To tension a belt in a robot's upper arm, its 60 mm square motor must shift 1.5 mm either way along the belt and then stay put. The motor hangs through a window in the casting, with its face level with the casting's; it has a Ø50 pilot 2.5 mm high and four 4.5 mm holes on a Ø70 circle at 45°. From the motor's axis, and seen from its rear, the casting has M4 threads at (±9, ±38) and the belt runs at −25° to x. The casting's face is the floor of a Ø93 recess, centred on the motor's axis at mid-travel. Peak torque puts 143 N into the belt on top of its tension; the space is dry, and 400 are built a year.

A flat plate across the window can carry the motor by its front face and slide on the casting's. The slots settle how it moves: each allows 3 mm of travel and is turned −25° in the plate, so the motor follows the belt although its body sits askew to it.

The plate is laser-cut from 4 mm S235 and zinc-plated. Steel of that thickness gives the motor's four M4 screws nearly six turns of thread, with no nuts to hold behind the belt. A Ø50.3 hole centres the pilot, which doesn't reach through.

Four M4 screws on washers lock the slots. At 4 kN each and a friction of 0.15 they hold 2.4 kN, far above the belt's pull. The outline, 64 by 88 mm, leaves about 3 mm of steel outside the slots. Its corners are cut off to stay inside the recess, and clear the wall by 0.2 mm at the ends of the travel.

The part in build123d (millimetres):

```python
"""Large motor plate."""

import math
from collections import namedtuple
from build123d import *

UPPER_ARM = 440
CUT = Mode.SUBTRACT
DRILL_POINT = math.tan(math.radians(20)) / 2  # height of a 140 degree point, per diameter
PITCH = {2.5: 0.45, 3: 0.5, 4: 0.7, 5: 0.8, 6: 1, 8: 1.25, 10: 1.5}
CLEAR = {2.5: 2.7, 3: 3.4, 4: 4.5, 5: 5.5, 6: 6.6, 8: 9, 10: 11, 12: 13.5}
WASHER = (4.3, 9, 0, 0.8)


def polar(r, angle):
    return r * math.cos(math.radians(angle)), r * math.sin(math.radians(angle))


def circle_of(d, count, start=None):
    return [polar(d / 2, (180 / count if start is None else start) + 360 * k / count) for k in range(count)]


def corners(x, y):
    return [(x, y), (-x, y), (-x, -y), (x, -y)]


def near(out=0, x=0, z=0):
    return Plane((x, -out, z), (1, 0, 0), (0, -1, 0))


def moved(on, x=0, y=0, z=0, turn=0):
    return Plane(on.location * Pos(x, y, z) * Rot(0, 0, turn))


def flipped(on, z=0):
    return Plane(on.origin + on.z_dir * z, on.x_dir, -on.z_dir)


Screws = namedtuple("Screws", "on spots size length grip deep norm fine", defaults=(None, "ISO4762", None))


def pitch_of(s):
    return s.fine or PITCH[s.size]


def thread_depth(s):
    return s.deep or s.length - s.grip + 2 * pitch_of(s)


def drill_depth(s):
    return thread_depth(s) + 2 * pitch_of(s)


Motor = namedtuple("Motor", "side corner flange pilot circle count screw shaft reach stator brake_d brake encoder_d length plug end_screw grams key", defaults=(None,))
Key = namedtuple("Key", "side length sunk")  # DIN 6885 A, in the sizes that servo motors come with
MOTOR_400 = Motor(60, 39, 6, 50, 70, 4, 4, 14, 26, 66, 54, 98, 44, 118, "Micro-Fit 2x3", 5, 1600, Key(5, 18, 3))
Pulley = namedtuple("Pulley", "teeth pitch width")
PULLEY_26 = Pulley(26, 5, 10)
Belt = namedtuple("Belt", "driven driver length width back")
J3_BELT = Belt(PULLEY_26, PULLEY_26, 450, 9, 1.7)


def tip_d(p):
    return p.teeth * p.pitch / math.pi - {5: 1.14, 3: 0.76}[p.pitch]


def span(belt):
    free = belt.length - (belt.driven.teeth + belt.driver.teeth) * belt.driven.pitch / 2
    return (free + math.sqrt(free**2 - 2 * (tip_d(belt.driven) - tip_d(belt.driver)) ** 2)) / 4


def motor_screws(m, length, deep=None, on=Plane.XY):
    return Screws(on, circle_of(m.circle, m.count, 45), m.screw, length, m.flange, deep)


HEAD_SLANT = 7
LOBE = span(J3_BELT)
J3_NEAR = moved(near(0, 0, UPPER_ARM), turn=HEAD_SLANT)
J3_PLATE_SEAT = 87
J3_PLATE_T = 4
J3_MOTOR_TURN = 25  # the motor's body sits this far askew to the belt
J3_MOTOR = flipped(moved(J3_NEAR, 0, -LOBE, turn=-90 - J3_MOTOR_TURN), J3_PLATE_SEAT)
J3_PLATE_SCREWS = Screws(flipped(J3_MOTOR), corners(9, 38), 4, 12, J3_PLATE_T + WASHER[3], 10)


def prism(face, z0, z1, on=Plane.XY, mode=Mode.ADD):
    extrude(on.offset(z0) * face, z1 - z0, dir=on.z_dir, mode=mode)


def tangents(circles, grow=0):
    """Start, middle and end of each circle's arc in an outline, and its radius."""
    cs = [(Vector(x, y), r + grow) for x, y, r in circles]
    out = [math.degrees(math.atan2((q - p).Y, (q - p).X) - math.acos((r - s) / (q - p).length)) for (p, r), (q, s) in zip(cs, cs[1:] + cs[:1])]
    return [(p + polar(r, a), p + polar(r, a + ((b - a) % 360 - 360 * (r < 0)) / 2), p + polar(r, b), r) for (p, r), a, b in zip(cs, out[-1:] + out, out)]


def outline(circles, grow=0):
    arcs = tangents(circles, grow)
    return Face(Wire([e for a, b in zip(arcs, arcs[1:] + arcs[:1]) for e in (Edge.make_three_point_arc(*a[:3]), Edge.make_line(a[2], b[0]))]))


def pattern_cut(profile, on, spots):
    tool = Solid.revolve(Face(Wire.make_polygon([(d / 2, 0, z) for d, z in profile])), 360, Axis.Z)
    add([on.location * Pos(x, y) * tool for x, y in spots], mode=CUT)


def tap(*sets):
    for s in sets:
        core, thread, deep = s.size - pitch_of(s), thread_depth(s), drill_depth(s)
        pattern_cut([(0, 0.1), (s.size, 0.1), (s.size, -thread), (core, -thread), (core, -deep), (0, -deep - core * DRILL_POINT)], s.on, s.spots)


MotorPlate = namedtuple("MotorPlate", "motor sheet outline slots screws travel slant")
LARGE_PLATE = MotorPlate(MOTOR_400, J3_PLATE_T, [(x, y, 7) for x, y in [(25, 25), (10, 37), (-10, 37), (-25, 25), (-25, -25), (-10, -37), (10, -37), (25, -25)]], J3_PLATE_SCREWS.spots, motor_screws(MOTOR_400, 10, 6), 3, -J3_MOTOR_TURN)


def motor_plate_blank(plate):
    with BuildSketch() as s:
        add(outline(plate.outline))
        Circle(plate.motor.pilot / 2 + 0.15, mode=CUT)
        with Locations(*plate.slots):
            SlotCenterToCenter(plate.travel, CLEAR[4], plate.slant, mode=CUT)
    return s.face()


plate = LARGE_PLATE

with BuildPart() as p:
    prism(motor_plate_blank(plate), -plate.sheet, 0)
    tap(plate.screws)

result = p.part
```
